Seal needed between a robot's upper arm and a screwed side cover; 300 a year.

- The joint is not flat. From the lower pivot's height (z = 0), it runs along a ledge at y = −40 mm from z = 204 to 219, up a 45° slope to z = 260, then along a cheek at y = −81 to a round end above z = 430.
- The cover's rim is 2.8 mm wide and widens to 12.4 mm bosses at its screws. The gap between the faces is 0.8 mm everywhere.
- M4 screws cross the joint at (x, z): (±47, 467), (48, 391), (−55, 391), (36, 320), (−62, 320), (−63, 211), (−17, 211), (32, 211). A tenth, at (13, 243), draws a boss of the cover hard onto an 11 mm post of the casting, which stands through the open middle of the slope to y = −68.
- It must keep out coolant mist and chips, and survive the cover being taken off.
- A fitter lays it in place by hand on an upright face.

The seal has to cross two bends without a joint, because butted strips would leak where they meet. So it is one closed loop, laser-cut flat from NBR sheet, which then folds over the ledge, slope and cheek. At this volume that needs no rubber mould.

The rubber is NBR because most coolants carry mineral oil, in which EPDM would swell and soften.

The sheet is 1 mm thick. In the 0.8 mm gap it is squeezed by 20%. The outline copies the cover's rim and bosses, with a hole at each of the nine screws that cross it, so the screws also hold the loop in place once the cover is on. Until then, a few dabs of silicone grease keep it on the upright face.

The tenth screw stands inside the loop, and no rubber seals its hole: mist could creep in under its head and on between boss and post. So the fitter puts a ring of silicone sealant under the head each time the cover is closed.

A loop only 2.8 mm wide is limp, and its two long sides would wander while the fitter lays it on. A strip 3 mm wide ties them together across the slope, just above the lower bend. It lies over the open inside, where it seals nothing and only keeps the shape.

The part in FreeCAD (millimetres):

```python
"""Arm gasket."""

import math
import FreeCAD as App
import Part
from FreeCAD import Vector

ARM_LENGTH = 430
J3_CENTRE = (0, ARM_LENGTH)
DRAFT = 1.5
MOULD_DRAFT = 1.2
COVER_WALL = 2.8
COVER_FILLET, RIB_FILLET = COVER_WALL / 2, COVER_WALL / 4  # in the corners under a cover
GASKET, GASKET_GAP = 1, 0.8  # NBR sheet, and the gap that it is squeezed into
CLEAR = 4.5
HEAD = 7  # ISO 4762


def polar(centre, radius, angle):
    t = math.radians(angle)
    return centre[0] + radius * math.cos(t), centre[1] + radius * math.sin(t)


ARM_SEAM = 204
ARM_RIM = 81
ARM_SIDE = 110
ARM = (
    (0, -84, 84, -52, 79, 0.9), (28, -83, 79, -52, 78, 0.88), (56, -80, 66, -52, 72, 0.8), (86, -79, 54, -53, 63, 0.7), (120, -79, 48, -54, 56, 0.62),
    (165, -78, 45, -55, 55, 0.6), (203, -77, 46, -58, 58, 0.6), (235, -79, 48, -76, 76, 0.65), (270, -82, 50, -99, 99, 0.72),
    (305, -82, 54, -ARM_SIDE, ARM_SIDE, 0.75), (370, -77, 66, -ARM_SIDE, ARM_SIDE, 0.75), (ARM_LENGTH, -73, 73, -ARM_SIDE, ARM_SIDE, 0.75))
ARM_LEDGE = 40
ARM_KNEE = 219
RIM_SLOPE = 45
ARM_COVER_RIM = ((ARM_SEAM, ARM_LEDGE), (ARM_KNEE, ARM_LEDGE), (ARM_KNEE + round((ARM_RIM - ARM_LEDGE) / math.tan(math.radians(RIM_SLOPE))), ARM_RIM), (520, ARM_RIM))
ARM_GASKET_STAY = (-72, 41, 5, 8)  # a strip across the slope that keeps the loop in shape, from the knee up
ARM_WELLS = [
    *[(*polar(J3_CENTRE, 60, a), ARM_RIM, a) for a in (38, 142)], (48, 391, ARM_RIM, None), (-55, 391, ARM_RIM, None), (36, 320, ARM_RIM, None),
    (-62, 320, ARM_RIM, None), *[(x, 211, ARM_LEDGE, -90) for x in (-63, -17, 32)]]
ARM_CORNERS = {(-63, 211): -135, (32, 211): -45}


def prism(start, end, points):
    """A prism along x through points, given as (y, z)."""
    corners = [Vector(start, y, z) for y, z in points]
    return Part.Face(Part.makePolygon(corners + corners[:1])).extrude(Vector(end - start, 0, 0))


def quarter(half, high, full):
    """Control points of a quarter section, from the parting line to the middle of a side: an ellipse at full = 0, nearly square at 1."""
    ellipse = [(1, 0), (1, 0.331), (0.866, 0.631), (0.631, 0.866), (0.331, 1), (0, 1)]
    square = [(1, 0), (1, 0.8), (1, 1), (1, 1), (0.8, 1), (0, 1)]
    lean = min(math.tan(math.radians(DRAFT)) * abs(high), 0.1 * abs(half)) * min(1, 3 * full)
    blend = [(a + (c - a) * full, b + (d - b) * full) for (a, b), (c, d) in zip(ellipse, square)]
    return [(u * (half - math.copysign(lean, half) * v), v * high) for u, v in blend]


def section(s, u0, u1, y0, y1, full):
    """The control points of the four quarters of a link's section at s."""
    mid, half = (u0 + u1) / 2, (u1 - u0) / 2
    quarters = [quarter(half, y1, full), quarter(-half, y1, full)[::-1], quarter(-half, y0, full), quarter(half, y0, full)[::-1]]
    return [[Vector(mid + u, y, s) for u, y in q] for q in quarters]


def slopes(rows):
    """How fast each number changes at each row, on curves that never overshoot; the ends run out straight."""
    rates = [[(v - u) / (b[0] - a[0]) for u, v in zip(a, b)] for a, b in zip(rows, rows[1:])]
    straight = [1, 0, 0, 0, 0, 0]
    return [straight, *([2 * p * q / (p + q) if p * q > 0 else 0 for p, q in zip(a, b)] for a, b in zip(rates, rates[1:])), straight]


def bezier_face(poles):
    surface = Part.BezierSurface()
    surface.increase(len(poles) - 1, len(poles[0]) - 1)
    for i, row in enumerate(poles, 1):
        for j, pole in enumerate(row, 1):
            surface.setPole(i, j, pole)
    return surface.toShape()


def bezier_edge(poles):
    curve = Part.BezierCurve()
    curve.setPoles(poles)
    return curve.toShape()


def skin(wall=0):
    """The arm's outer body, lofted from section to section without a kink; with a wall, the room inside it. A round end is its last section, turned about y."""
    rows = [[r[0], *(r[i] + wall * math.hypot(1, m[i]) * (1 if i % 2 else -1) for i in range(1, 5)), r[5]] for r, m in zip(ARM, slopes(ARM))]
    here, ahead = ([section(*(v + step * m for v, m in zip(r, rate))) for r, rate in zip(rows, slopes(rows))] for step in (0, 0.01))
    faces = []
    for k in range(len(rows) - 1):
        lead = (rows[k + 1][0] - rows[k][0]) / 3 / 0.01
        for spans in zip(here[k], ahead[k], here[k + 1], ahead[k + 1]):
            faces.append(bezier_face([[p, p + (dp - p) * lead, q - (dq - q) * lead, q] for p, dp, q, dq in zip(*spans)]))
    for quarters, way in ((here[0], -1), (here[-1], 1)):
        for q in (quarters[0], quarters[3]):
            faces.append(bezier_edge(q).revolve(quarters[0][-1], Vector(0, -way, 0), 180))
    return Part.makeSolid(Part.makeShell(faces))


def zone(rim, lean):
    """All that lies outside a cover's rim, given as (place along the link, distance from the middle); its ends lean in."""
    high = 150
    (s0, y0), (s1, y1), slope = rim[0], rim[-1], math.tan(math.radians(lean))
    profile = [*rim, (s1 - (high - y1) * slope, high), (s0 + (high - y0) * slope, high)]
    return prism(-high, high, [(-y, s) for s, y in profile])


def under_rim(depth):
    """The line that lies so deep under the cover's rim, on its slope too."""
    shift, last = depth * math.tan(math.radians(RIM_SLOPE / 2)), len(ARM_COVER_RIM) - 1
    return [(s + shift * (0 < k < last), y - depth) for k, (s, y) in enumerate(ARM_COVER_RIM)]


BOSS_RUN, BOSS_HIGH = 24, 45
BOSS_SPREAD = BOSS_HIGH * math.tan(math.radians(MOULD_DRAFT))


def placed(shape, level, at, turn):
    """A shape set on the cover's side of the arm, with z out of it."""
    turned = App.Rotation(Vector(1, 0, 0), 90) * App.Rotation(Vector(0, 0, 1), turn)
    shape.Placement = App.Placement(Vector(at[0], -level, at[1]), turned)
    return shape


def round_boss(level, at, d, turn):
    return placed(Part.makeCone(d / 2, d / 2 + BOSS_SPREAD, BOSS_HIGH), level, at, turn)


def slot_wire(r, z):
    run = BOSS_RUN
    return Part.Wire([
        Part.makeLine(Vector(run, -r, z), Vector(run, r, z)),
        Part.makeLine(Vector(run, r, z), Vector(0, r, z)),
        Part.Arc(Vector(0, r, z), Vector(-r, 0, z), Vector(0, -r, z)).toShape(),
        Part.makeLine(Vector(0, -r, z), Vector(run, -r, z))])


def open_boss(level, at, d, opening):
    """A boss with the mould's draft; opening: the angle in which it runs out through the edge."""
    wires = [slot_wire(d / 2, 0), slot_wire(d / 2 + BOSS_SPREAD, BOSS_HIGH)]
    return placed(Part.makeLoft(wires, True, True), level, at, opening)


def corner_wire(r, z):
    run, mid = BOSS_RUN, r * math.sqrt(0.5)
    return Part.Wire([
        Part.makeLine(Vector(run, -r, z), Vector(run, run, z)),
        Part.makeLine(Vector(run, run, z), Vector(-r, run, z)),
        Part.makeLine(Vector(-r, run, z), Vector(-r, 0, z)),
        Part.Arc(Vector(-r, 0, z), Vector(-mid, -mid, z), Vector(0, -r, z)).toShape(),
        Part.makeLine(Vector(0, -r, z), Vector(run, -r, z))])


def corner_boss(level, at, d, angle):
    """The boss round a well in a cover's corner: it runs on into both walls, so that no slit is left beside it."""
    wires = [corner_wire(d / 2, 0), corner_wire(d / 2 + BOSS_SPREAD, BOSS_HIGH)]
    return placed(Part.makeLoft(wires, True, True), level, at, angle - 45)


def creases(hollow):
    """The sharp edges of a cover's hollow, but for those round its mouth."""
    sharp = []
    for edge in hollow.Edges:
        sides = hollow.ancestorsOfType(edge, Part.Face)
        if len(sides) != 2:
            continue
        middle = edge.valueAt(sum(edge.ParameterRange) / 2)
        normals = [face.normalAt(*face.Surface.parameter(middle)) for face in sides]
        if any(isinstance(face.Surface, Part.Plane) and abs(n.y) > 0.5 for face, n in zip(sides, normals)):
            continue
        if normals[0].cross(normals[1]).Length > math.sin(math.radians(10)):
            sharp.append(edge)
    return sharp


def cover_inside():
    """The hollow under the cover, round its bosses. Its corners are rounded; less so at a boss that a rib ties to the wall, where a lump would sink."""
    rim, bosses, ribbed = [(s, y - 1) for s, y in ARM_COVER_RIM], [], []
    rim[0], rim[-1] = (rim[0][0] + COVER_WALL, rim[0][1]), (rim[-1][0] - COVER_WALL, rim[-1][1])
    for x, z, level, opening in ARM_WELLS:
        foot, d = level - 3, HEAD + 5.4
        if (x, z) in ARM_CORNERS:
            bosses.append(corner_boss(foot, (x, z), d, ARM_CORNERS[x, z]))
        elif opening is None:
            turn = 180 * (x < 0)
            ribbed += [round_boss(foot, (x, z), d, turn), open_boss(foot, (x, z), 1.6, turn)]
        else:
            bosses.append(open_boss(foot, (x, z), d, opening))
    hollow = skin(COVER_WALL).common(zone(rim, MOULD_DRAFT))
    for solids, radius in ((bosses, COVER_FILLET), (ribbed, RIB_FILLET)):
        hollow = hollow.cut(solids).Solids[0]
        hollow = hollow.makeFillet(radius, creases(hollow))
    return hollow


def cover_holes():
    return [Part.makeCylinder(CLEAR / 2, COVER_WALL + 1, Vector(x, 1 - level, z), Vector(0, -1, 0)) for x, z, level, _ in ARM_WELLS]


def arm_rim_faces():
    """The faces with which the arm's cover lies on its gasket: on the ledge, the slope and the cheek."""
    body, room, faces = skin(), [cover_inside(), *cover_holes()], []
    for (s0, y0), (s1, y1) in zip(ARM_COVER_RIM, ARM_COVER_RIM[1:]):
        corners = [Vector(-100, -y0, s0), Vector(100, -y0, s0), Vector(100, -y1, s1), Vector(-100, -y1, s1)]
        sheet = Part.Face(Part.makePolygon(corners + corners[:1]))
        faces += sheet.common(body).cut(room).Faces
    return faces


def arm_gasket_stay():
    u0, u1, v0, v1 = ARM_GASKET_STAY
    stay = Part.makeBox(u1 - u0, 2 * GASKET, v1 - v0, Vector(u0, -GASKET, v0))
    place = App.Placement(Vector(0, -ARM_LEDGE, ARM_KNEE), App.Rotation(Vector(1, 0, 0), RIM_SLOPE))
    return stay.transformed(place.toMatrix())


def make_arm_gasket():
    """One closed loop, cut flat, that lies over the cheek, down the slope and across the ledge.

    Dabs of silicone grease hold it until the cover is on. The screw inside the loop takes silicone sealant under its head.
    """
    top, bottom = ([(-y, s) for s, y in under_rim((GASKET_GAP + side * GASKET) / 2)] for side in (-1, 1))
    solids = [face.translated(Vector(0, -GASKET, 0)).extrude(Vector(0, 3 * GASKET, 0)) for face in arm_rim_faces()]
    solids.append(arm_gasket_stay())
    gasket = solids[0].fuse(solids[1:]).removeSplitter()
    return gasket.common(prism(-100, 100, top + bottom[::-1])).removeSplitter()


result = make_arm_gasket()
Part.show(result)
```
